Two taper roller bearings 32006 carry a gearbox's output shaft, back to back. We need the ring that sits between their inner rings and sets the preload; 400 a year.

The shaft is 30.02 mm there. The outer rings rest on both sides of a land in the housing 12 mm wide, so the inner rings' facing ends are nominally 12 mm apart as well. Those ends reach out to about 36 mm diameter, and the roller cages begin at about 40. A lock nut squeezes inner rings and ring together with about 10 kN. Preload must come out at 0.02 mm, although bearings and housings vary by more than that. The ring turns with the shaft at 600 rpm, in grease.

Parts that vary by more than the preload can't be matched by a fixed length. So the ring is turned with stock on both faces and ground to suit each pair of bearings, about 12 mm long. The pair is first fitted in its own housing and on its own shaft with the ring still overlong, the nut is tightened and the end play measured; the ring is then ground shorter by that play and 0.02 mm more. The shaft counts too: it is 0.02 mm thicker than the inner rings' bore and widens their raceways by about 0.016 mm. At the outer rings' angle of 16 degrees that takes up 0.016 / (2 x tan 16°) = 0.028 mm a bearing, or 0.056 mm for the pair, nearly three times the preload.

Its bore is 30.1 mm, which slides over the shaft without being centred by it. The outside is 36 mm: it bears on nearly all of the bearings' end faces and keeps 2 mm a side from the cages. That gives 306 mm² of section. Under 10 kN the stress is 33 N/mm², and the ring shortens by 33 x 12 / 210,000 = 0.002 mm, a tenth of the preload. A much thinner ring would make the preload depend on how hard the nut is pulled.

42CrMo4 holds its length under the clamping and grinds cleanly. The inner edges are chamfered by 0.5 mm and the outer by 0.3.

CAD program (CadQuery, mm):

```python
"""Bearing spacer."""

import cadquery as cq

LEAD = 0.5  # lead-in chamfer
INNER_CUP_AT = -72
OUTER_CUP_AT = -84
SPACER_BORE, SPACER_D = 30.1, 36  # between the cones; ground to suit each pair for 0.02 of preload, with the nut at 60 N m

spacer = (
    cq.Workplane("XY")
    .circle(SPACER_D / 2)
    .circle(SPACER_BORE / 2)
    .extrude(INNER_CUP_AT - OUTER_CUP_AT)
    .faces("|Z")
    .edges(cq.selectors.RadiusNthSelector(0))
    .chamfer(LEAD)
    .faces("|Z")
    .edges(cq.selectors.RadiusNthSelector(-1))
    .chamfer(0.3)
)

result = spacer
```
